Some customers fit their own motor to our slide modules, others get ours. The plate you are to design takes either, at 1,200 a year.

Motor: NEMA 23, 56.4 mm square, 0.7 kg, 1.2 N m. Its pilot is 38.1 mm across and 1.5 mm high, and its flange is 5 mm thick with four M4 screws on a 47.14 mm square. The shaft's axis lies 49 mm above the beam's underside, on its centreline. A coupling 30 mm across turns on it and ends 7.5 mm from the motor's face.

Beam end: 40 × 20 mm, M5 threads at ±12.5 mm, 9.5 mm up and 12 mm deep. Two 3 mm dowels at ±14.5 mm, 16.5 mm up, stand out 3.5 mm.

The module may stand on a table, so keep above its underside. It must be possible to take plate and motor off together.

Motor and screw meet in a coupling, so what matters is where the pilot sits relative to the dowels. I mill a flat plate from 6061-T6, 8 mm thick, with the motor's recess, hole and threads cut in one set-up. The dowels' seats lie in the other face, so they are cut first, and two pins in them locate the plate for that set-up.

The recess is 38.15 mm wide and 2 mm deep, so the pilot centres the motor without reaching the bottom. Behind it a 32 mm hole leaves 1 mm round the coupling, which reaches 0.5 mm into the plate. The four M4 holes are tapped through, so the motor's screws go in from its own side and need no nuts.

At 56 mm wide and 76.5 mm high the plate is about as wide as the motor, and its lower edge lies 0.5 mm above the beam's underside. Level with the underside, an edge milled to ±0.2 mm could end 0.2 mm below the beam and lift it off the table; raised, it stays about 0.3 mm clear at worst. The M5 counterbores reach up to 14.3 mm, while the motor begins at 20.8 mm, so a key gets to them with the motor in place. One dowel enters a hole, the other a short slot.

CAD program (CadQuery, mm):

```python
"""Motor plate. z = 0 bears on the beam's end, z points to the motor; y is the height above the beam's underside."""

import cadquery as cq

AXIS_H = 49                                         # screw axis
EDGE = 0.5
M4_D = 4
M5_CLEAR, M5_CBORE = 5.5, 9.5
M5_SINK = 5.2
DOWEL_SEAT_D, DOWEL_SEAT, DOWEL_SLOT = 3.02, 4, 0.8
DOWEL_DRILL_D, DOWEL_DRILL = 2.8, 4.5
PORT_PITCH, PORT_H = 25, 9.5
END_DOWELS = [(-14.5, 16.5), (14.5, 16.5)]
PLATE_T = 8
MOTOR_PLATE_W, MOTOR_PLATE_R = 56, 3
MOTOR_PLATE_LIFT = 0.5                              # keeps the lower edge above the beam's underside
MOTOR_PLATE_H = AXIS_H + MOTOR_PLATE_W / 2 - MOTOR_PLATE_LIFT
NEMA_HOLES = 47.14
MOTOR_HOLE_D = 32                                   # the coupling reaches into it
RECESS_D, RECESS_DEPTH = 38.15, 2
PORTS = [(side * PORT_PITCH / 2, PORT_H) for side in (-1, 1)]

top = cq.Workplane("XY", origin=(0, 0, PLATE_T))
motor = cq.Workplane("XY", origin=(0, AXIS_H, PLATE_T))
back = cq.Workplane(cq.Plane(origin=(0, 0, 0), xDir=(-1, 0, 0), normal=(0, 0, -1)))


def dowel_seats(part, face, places):
    """A reamed hole, and a slot that points at it."""
    return (
        part.copyWorkplane(face)
        .pushPoints(places[:1])
        .cboreHole(DOWEL_DRILL_D, DOWEL_SEAT_D, DOWEL_SEAT, DOWEL_DRILL)
        .copyWorkplane(face)
        .pushPoints(places[1:])
        .slot2D(DOWEL_SLOT + DOWEL_SEAT_D, DOWEL_SEAT_D)
        .cutBlind(-DOWEL_SEAT)
    )


part = (
    cq.Workplane("XY", origin=(0, MOTOR_PLATE_LIFT, 0))
    .box(MOTOR_PLATE_W, MOTOR_PLATE_H, PLATE_T, centered=(True, False, False))
    .edges("|Z").fillet(MOTOR_PLATE_R)
    .copyWorkplane(motor).hole(RECESS_D, RECESS_DEPTH)      # NEMA 23 pilot
    .faces("<Z or >Z").edges().chamfer(EDGE)                # both rims and the pilot's lead-in
    .copyWorkplane(motor).hole(MOTOR_HOLE_D)
    .copyWorkplane(motor).rarray(NEMA_HOLES, NEMA_HOLES, 2, 2).hole(M4_D)
    .copyWorkplane(top).pushPoints(PORTS).cboreHole(M5_CLEAR, M5_CBORE, M5_SINK)
)

result = dowel_seats(part, back, END_DOWELS)
```
